We need a hollow nut that clamps the flange of a lead's sleeve inside the wall of an aluminium instrument housing, so that a pull on the lead goes into the wall.
- The port is threaded M10 x 1 to 9.5 mm below the wall's outer face, and its floor lies at 11 mm.
- The flange rests on that floor. It is 8.8 mm across and 4.5 mm thick, and must be clamped metal to metal before anything else touches.
- The sleeve's barrel, 6 mm in diameter, runs out through the nut to 2 mm beyond the wall. The nut goes on the lead first and slides over the barrel after crimping.
- Tighten with a spanner to about 1.5 N m. The lead may be tugged with 10 N.
- It must come off again when a lead is changed.
- Splashes, indoors, 15 to 30 °C.
- Two per instrument, so 400 a year.

The nut has to press on the flange and nowhere else. From the wall's face to the flange is 6.5 mm, so the threaded part is 6.8 mm long and the head stops 0.3 mm short of the wall.

A 6.5 mm bore leaves 0.25 mm all round the barrel. The narrowest section that carries the clamping force is the nut's inner end, 8.6 mm outside. At 1.5 N m the clamping force is about 750 N (1.5 / (0.2 x 0.010)), and on 25 mm² that makes 30 N/mm², which brass bears easily. The 10 N tug adds almost nothing. A relief 1.5 mm long lets the threading tool run out under the head.

I turn it from 11 mm hexagon bar, so the spanner flats need no milling and the M10 thread still fits within them. The head is only 2 mm thick, since it turns the nut and carries no clamping force. C360 brass cuts freely, and nickel plating protects it from splashes.

The model, in CadQuery:

```python
"""Gland nut. z = 0 is the underside of its head, 0.3 mm outside the wall's face; +z points out of the wall."""

import math

import cadquery as cq

HEX_AF = 11  # hexagon bar, across flats
GLAND_THREAD = 10
GLAND_PITCH = 1
NUT_HEAD_T, NUT_L, NUT_RELIEF, NUT_BORE = 2, 6.8, 1.5, 6.5


def half_section(*corners):
    """Radius and height of each corner of a turned piece."""
    return cq.Workplane("XZ").polyline(corners).close()


def thread_root(d, pitch):
    """Diameter of a male thread's relief and of its chamfered tip."""
    return d - 1.4 * pitch


def threaded_end(d, pitch, shoulder, tip, relief):
    """Corners from a shoulder through the relief and along a male thread to its tip."""
    way, root = (1 if tip > shoulder else -1), thread_root(d, pitch) / 2
    start = shoulder + way * relief
    return (root, shoulder), (root, start), (d / 2, start), (d / 2, tip - way * (d / 2 - root)), (root, tip)


def hex_head(thickness):
    return cq.Workplane("XY").polygon(6, HEX_AF / math.cos(math.pi / 6)).extrude(thickness)


shank = half_section(
    (0, 0), *threaded_end(GLAND_THREAD, GLAND_PITCH, 0, -NUT_L, NUT_RELIEF), (0, -NUT_L)
).revolve(360, (0, 0, 0), (0, 1, 0))

nut = hex_head(NUT_HEAD_T).union(shank).faces(">Z").workplane(origin=(0, 0, 0)).hole(NUT_BORE)

result = nut
```
